This pin joins a crawler's lifting arm to its pivot at one end and to the lift cylinder at the other; 240 are needed a year. It passes through two 8 mm plates with reamed 20 mm holes and outer faces 62 mm apart. At the cylinder an eye sits between them with two bronze bushes, centred 10 mm either side of the middle, and a rubber lip seal at each end. The cylinder pulls with up to 12.3 kN. The joint swings through 32° under silty water and must be greased from the inboard side, where the plate has two M6 threads, 20 mm apart on a line 18 mm from the pin's axis. At the cylinder, the way from the axis to the middle of that line lies 23° to 29° off the line of pull. The pin may neither turn nor creep out, yet must come out by hand on site.

Each bush gives half the pull, 17 mm inside a plate's middle, so the pin bends at 6,150 × 17 / 785 = 133 MPa. That suits 420 stainless, which resists the water and can be hardened. I turn it, harden the surface by induction against grit and grind it to 19.96 mm, so that it slides in the reamed holes and gives the seals a smooth track.

A 28 mm head stops it outboard. Inboard it stands 10 mm proud, with a slot 5.2 mm wide and 3.1 mm deep on one side. A 4 mm plate screwed to the two M6 threads lies in this slot and stops both turning and creeping. With this plate and the grease nipple off, the pin pushes out by hand.

Grease enters an M6 thread in the inboard end, runs up a 4 mm bore and leaves through a 3 mm hole at mid-length. That hole lies a quarter turn from the slot. At the pivot this is nearly square to the load, where bending is least; at the cylinder it is up to 29° off square, where bending reaches 133 × sin 29° = 64 MPa. The hole's edge about trebles that, to 193 MPa, still well below the 345 MPa or so at which even soft 420 yields.

The part in CadQuery (millimetres):

```python
"""Arm pin. z = 0 lies under its head, on the outboard plate's outer face; the inboard end points to -z and the slot to +x."""

import cadquery as cq

ARM_T = 8
ARM_OFF = 27
PIN_D = 20
ARM_GRIP = 2 * ARM_OFF + ARM_T
PIN_HEAD_D = 28
PIN_HEAD = 4
PIN_TIP = 10
PIN_SHANK = PIN_D - 0.04
GREASE_WAY = 4
GREASE_HOLE = 3
GREASE_THREAD = 8
KEEPER_T = 4
KEEPER_EDGE = 7
KEEPER_PLAY = 0.1
KEEPER_FLOAT = 0.6

grip = ARM_GRIP

r, tip, floor = PIN_SHANK / 2, -grip - PIN_TIP, GREASE_HOLE - grip / 2
part = (
    cq.Workplane("XZ")
    .polyline([
        (0, PIN_HEAD), (PIN_HEAD_D / 2 - 1, PIN_HEAD), (PIN_HEAD_D / 2, PIN_HEAD - 1), (PIN_HEAD_D / 2, 0),
        (r, 0), (r, tip + 1.5), (r - 1.5, tip),
        (3, tip), (3, tip + GREASE_THREAD), (GREASE_WAY / 2, tip + GREASE_THREAD), (GREASE_WAY / 2, floor), (0, floor),  # M6
    ])
    .close()
    .revolve(360, (0, 0), (0, 1))
)

# a quarter turn from the slot, away from where the pull bends the pin most
grease_hole = cq.Workplane("XZ", origin=(0, 0, -grip / 2)).circle(GREASE_HOLE / 2).extrude(-PIN_D)

keeper_slot = (
    cq.Workplane("XY", origin=(KEEPER_EDGE - KEEPER_PLAY, 0, -grip - KEEPER_T / 2))
    .box(PIN_D, PIN_D, KEEPER_T + 2 * KEEPER_FLOAT, centered=(False, True, True))
)

result = part.cut(grease_hole).cut(keeper_slot)
```
